This gear takes the starter's torque and passes it to a steel hub on an engine's crankshaft. Heights are from the hub's flange face, 82 mm across, on which it rests. It is centred by a 53.98 mm pilot, 4 mm high with a 0.4 mm fillet at its foot, and held by ten 4 mm rivets on a 67 mm circle; they grip 8 mm, of which the flange takes 4, and their heads are 7 mm across and 2.4 mm high. The idler is module 2, 20 degrees, needs 72 straight teeth here and covers 6.5 to 17.5 mm. A clutch ring of 100 mm diameter begins at 9 mm, and the gear may float 0.5 mm towards it. Inside it, the clutch's side ring, 69.6 mm across, hangs down to 7.6 mm, and its wire cage, 58.3 mm across, to 6.1 mm. Torque peaks at 150 Nm, with rare kickbacks of 450 Nm, all in engine oil. We need 30,000 a year, as light as is sensible.

The mounting lies low, the teeth must sit higher, and the clutch ring fills the space between, so the gear is a dish. A 4 mm web passes 1.5 mm under the ring, then a 45° cone rises to the rim. Round the bore the web drops 3.5 mm into a 76 mm well, which makes room for rivet heads and clutch parts and leaves the 4 mm that the rivets need.

The teeth are 7 mm wide, from 8.5 to 15.5 mm. At 150 Nm they carry 2,080 N, about 350 MPa in bending. A kickback takes them to about 1,000 MPa, near their static limit, and that must be tested. At its thinnest the rim has 4.5 mm under the roots.

C45 is forged, turned on both sides, hobbed and drilled, and only the teeth are induction hardened. Nothing stands in the hob's way on either side. The bore is ground to 54 mm for a slip fit, with a 0.5 mm chamfer over the pilot's fillet.

CAD program (CadQuery, mm):

```python
"""Gear."""

from math import acos, cos, radians, sin, tan
import cadquery as cq

module, teeth, pressure_angle, root_fillet = 2, 72, 20, 0.5
tip_d = module * (teeth + 2)
rim_top, web_top, rim_d, dish_d, edge_break = 15.5, 7.5, 130, 114, 0.3  # heights are from its boss
tooth_width, web, backlash = 7, 4, 0.15
well_d, well_depth = 76, web_top - web  # room for rivet heads and cage round the hub
boss_d, back_flat_d, back_rim_d = 82, 118, 128  # the back follows the dish
rim_bottom, web_bottom = rim_top - tooth_width, web_top - web
rivets = 10
rivet_hole_d = 4.1
rivet_circle = 67
pilot_d = 54
pilot_chamfer = 0.5


def flank_point(r, side):
    """On the involute of a tooth gap that is centred on +x."""
    pitch_r, pressure = module * teeth / 2, radians(pressure_angle)
    roll = acos(pitch_r * cos(pressure) / r)
    half_gap = radians(90 / teeth) + backlash / 2 / pitch_r + tan(roll) - roll - tan(pressure) + pressure
    return (r * cos(half_gap), side * r * sin(half_gap))


tip_r = tip_d / 2
root_r, past_r = tip_r - 2.25 * module, tip_r + 0.5
gap = (
    cq.Workplane("XY")
    .moveTo(*flank_point(root_r, -1))
    .threePointArc(flank_point(tip_r - module, -1), flank_point(past_r, -1))
    .lineTo(*flank_point(past_r, 1))
    .threePointArc(flank_point(tip_r - module, 1), flank_point(root_r, 1))
    .threePointArc((root_r, 0), flank_point(root_r, -1))
    .close()
    .extrude(rim_top)
    .edges("|Z")
    .edges("<X")
    .fillet(root_fillet)
)
gaps = (
    cq.Workplane("XY")
    .polarArray(0, 0, 360, teeth)
    .eachpoint(lambda loc: gap.val().moved(loc))
)

boss = [(pilot_d / 2, 0), (boss_d / 2, 0), (boss_d / 2 + web_bottom, web_bottom)]
back = [(back_flat_d / 2, web_bottom), (back_rim_d / 2, rim_bottom), (tip_r, rim_bottom)]
dish = [(tip_r, rim_top), (rim_d / 2, rim_top), (dish_d / 2, web_top)]
well = [(well_d / 2 + well_depth, web_top), (well_d / 2, web), (pilot_d / 2, web)]
blank = (
    cq.Workplane("XZ")
    .polyline(boss + back + dish + well)
    .close()
    .revolve(360, (0, 0, 0), (0, 1, 0))
    .edges(cq.selectors.RadiusNthSelector(-1))
    .chamfer(edge_break)
    .faces("<Z")
    .edges(cq.selectors.RadiusNthSelector(0))
    .chamfer(pilot_chamfer)
)

rivet_holes = (
    cq.Workplane("XY")
    .polarArray(rivet_circle / 2, 0, 360, rivets)
    .circle(rivet_hole_d / 2)
    .extrude(rim_top)
)

result = blank.cut(gaps).cut(rivet_holes)
```
